The battery of a small flying toy lies in its bay with a gap of 2.2 mm between its lower face and the closed door. Fill that gap so that the battery neither rattles nor gets hurt.

The battery is a soft foil pouch, 20 mm wide and 33 mm long, weighing 9.5 g. Its long edges are rounded at 2 mm. Behind the pouch, a further 4 mm holds a taped circuit board that must not be pressed. A hard landing pushes the battery down with about 6 N. The battery comes out for every charge, and the piece should come out with it. 200,000 a year.

Foil pouches dislike hard edges, so I use soft foam, die cut from self-adhesive sheet and stuck to the pouch. That way it can't get lost when the battery is charged.

The sheet is 3 mm thick. The door squeezes it to 2.2, so it always presses on the battery and still has some give if the pouch swells a little. The rounded edges leave a flat 16 mm wide, and a pad 14 mm wide stays on it. With 20 mm of length in the middle of the pouch it keeps well away from the circuit board. The landing's 6 N on 280 mm² is 0.02 N/mm². Corners of 1 mm radius peel less easily than sharp ones.

CAD program (CadQuery, mm):

```python
"""Cell pad."""

import cadquery as cq

CELL_PAD = (14, 20, 3)  # squeezed to 2.2
PAD_R = 1

result = (
    cq.Workplane("XY")
    .box(*CELL_PAD, centered=(True, True, False))
    .edges("|Z")
    .fillet(PAD_R)
)
```
